- Grips the bundle of cables and air hose where it crosses from one moving part of a robot to the next, so that each free loop keeps its length.
- The same piece serves in three places: turret, forearm and wrist.
- Seat in each place: a flat cast pad with two tapped M8 holes, 50 mm apart.
- The bundle runs parallel to the pad, 82 mm above it and square to the line through the two holes. It must be held 32 mm from that line.
- A bought rubber grommet grips the 21 mm bundle. It needs a 50 mm hole in 4 mm sheet, and its collar is 58 mm across.
- A snagged loop may pull along the bundle with 300 N.
- Dust, wet cleaning, constant movement. 900 a year.

The bundle passes through a plane that stands square on the pad, so an angle folded from one sheet joins the two with a single bend.

The upright wall is 90 mm wide and 130 high, with the 50 mm hole centred at 82 mm. That leaves 20 mm beside the hole and 23 above it, so the grommet's collar lies on metal all round. The foot is 55 mm deep, with two 9 mm holes 32 mm from the wall's outer face.

A snag bends the fold with 300 x 82 / (90 x 4² / 6) = 103 MPa in 4 mm S235. If it pulls over the foot, the same moment reaches the screw holes, which leave 72 mm of the width: 300 x 82 / (72 x 4² / 6) = 128 MPa, a little over half the yield of 235. At the hole, where the wall is narrowest, the lever is almost nil.

The free corners are rounded to R10, because cables and hands move past them. Laser cutting and one fold need no tool of their own at 900 a year.

The part in FreeCAD (millimetres):

```python
"""Harness bracket."""

import math

import FreeCAD as App
import Part
from FreeCAD import Vector

M8_CLEAR = 9

GROMMET = 50
BRACKET = (55, 90, 130)
BRACKET_T = 4
BRACKET_SCREWS = [(32, -25), (32, 25)]


def angle_bracket(size, thick, foot_holes, wall_holes):
    """A sheet bent once: the foot lies on z = 0 toward +x, the wall stands on x = 0; holes are (x or z, y, diameter)."""
    foot, width, height = size

    def point(x, z):
        return Vector(x, -width / 2, z)

    # Both bend radii share the centre (bend, bend)
    bend = 2 * thick
    inner = bend - thick * math.sqrt(0.5)
    outer = bend - bend * math.sqrt(0.5)
    side = Part.Wire([
        Part.makeLine(point(bend, 0), point(foot, 0)),
        Part.makeLine(point(foot, 0), point(foot, thick)),
        Part.makeLine(point(foot, thick), point(bend, thick)),
        Part.Arc(point(bend, thick), point(inner, inner), point(thick, bend)).toShape(),
        Part.makeLine(point(thick, bend), point(thick, height)),
        Part.makeLine(point(thick, height), point(0, height)),
        Part.makeLine(point(0, height), point(0, bend)),
        Part.Arc(point(0, bend), point(outer, outer), point(bend, 0)).toShape(),
    ])
    bracket = Part.Face(side).extrude(Vector(0, width, 0))

    # Free corners of the foot and the wall
    corners = []
    for e in bracket.Edges:
        c = e.CenterOfMass
        if abs(abs(c.y) - width / 2) < 1e-4 and (abs(c.x - foot) < 1e-4 or abs(c.z - height) < 1e-4):
            corners.append(e)
    bracket = bracket.makeFillet(10, corners)

    holes = [Part.makeCylinder(d / 2, thick + 2, Vector(x, y, -1)) for x, y, d in foot_holes]
    holes += [Part.makeCylinder(d / 2, thick + 2, Vector(-1, y, z), Vector(1, 0, 0)) for z, y, d in wall_holes]
    return bracket.cut(holes)


BRACKET_HOLES = [(x, y, M8_CLEAR) for x, y in BRACKET_SCREWS], [(BRACKET[2] - 48, 0, GROMMET)]

result = angle_bracket(BRACKET, BRACKET_T, *BRACKET_HOLES)
Part.show(result)
```
